The bearer joins a folding table's top to its crossed legs and keeps the legs from spreading. This is the front one, 1,500 a year; the back one is its mirror image.

Datum: the bearer's top face, at the table's centre line, with x along the bearer.

- Above: a rail and two slats, which take 4 mm screws, 60 mm long, at x = ±12 and ±130. The screws must enter them by 20 mm.
- Inside face: a leg turns on an M8 bolt at x = 160, 20 mm down. The bolt reaches 17 mm past the face.
- Same face: a hooked block is glued on from x = -250 to -41. Its two 4 mm screws enter 20 mm at x = -222, 19 mm down, and x = -172, 8 mm down.

The top presses down with 300 N at x = 0. The leg and the hook, at x = 160 and -192.5, hold it up and pull apart with 225 N. Nothing may show on the outside face. The table lives outdoors, untreated.

The bearer is a short beam and a tie in one. The 300 N acts between supports at 160 and 192.5 mm, so it bends with 300 x 160 x 192.5 / 352.5 = 26 N·m. A teak section of 40 x 25 mm, less a screw hole, sees about 5 MPa. The 225 N pull acts beside the bearer and adds a few MPa.

The height of 40 mm puts the hinge bolt in the middle, with 14 mm of wood above and below its hole. It also lets the 60 mm screws enter the top by 20 mm. The bolt needs a thread that does not show, so a blind hole 12 mm across and 22 mm deep takes a brass insert. It leaves 3 mm of wood at the outside face. The pilots for the block's screws are 22 mm deep and stay blind too.

The bearer is 500 mm long, so it backs the block to its end. It is sawn from moulded stock with 2 mm eased edges, its lower corners are rounded to 4 mm, and the holes are drilled in a jig.

The part in CadQuery (millimetres):

```python
"""Front bearer. A bearer along x, its top at y = 0; its inside face is toward +z if hand is 1, toward -z if it is -1."""

import cadquery as cq

TOP_T = 28
HEIGHT = 750
UNDER_Z = HEIGHT - TOP_T
HINGE_X = 160
HINGE_Z = 702
BEARER_L, BEARER_H = 500, 40
BEARER_T = 25
BEARER_EASE, BEARER_CORNER = 2, 4
RAIL_SCREW_X, SLAT_SCREW_X = 12, 130
SCREW_XS = (-SLAT_SCREW_X, -RAIL_SCREW_X, RAIL_SCREW_X, SLAT_SCREW_X)
CLEAT_SCREWS = ((-222, 703), (-172, 714))
INSERT_HOLE = 12
INSERT_DEPTH = 22
SCREW_D = 4
SCREW_HOLE = 4.5
PILOT_D = 2.8
PILOT_DEPTH = 22
HINGE = (HINGE_X, HINGE_Z)
hand = -1

side = (
    cq.Workplane("XY", origin=(0, -BEARER_H / 2, 0))
    .box(BEARER_L, BEARER_H, 2 * BEARER_T)
    .edges("|Z and <Y")
    .fillet(BEARER_CORNER)
)
inside = cq.Workplane("XY", origin=(0, -UNDER_Z, hand * BEARER_T / 2))
insert_hole = inside.pushPoints([HINGE]).circle(INSERT_HOLE / 2).extrude(-hand * INSERT_DEPTH)
pilots = inside.pushPoints(CLEAT_SCREWS).circle(PILOT_D / 2).extrude(-hand * PILOT_DEPTH)

bearer = (
    cq.Workplane("XY", origin=(0, -BEARER_H / 2, 0))
    .box(BEARER_L, BEARER_H, BEARER_T)
    .edges("|X")
    .fillet(BEARER_EASE)
    .intersect(side)
    .cut(insert_hole)
    .cut(pilots)
    .copyWorkplane(cq.Workplane("XZ", origin=(0, -BEARER_H, 0)))
    .pushPoints([(x, 0) for x in SCREW_XS])
    .cskHole(SCREW_HOLE, 2 * SCREW_D, 90)
)

result = bearer
```
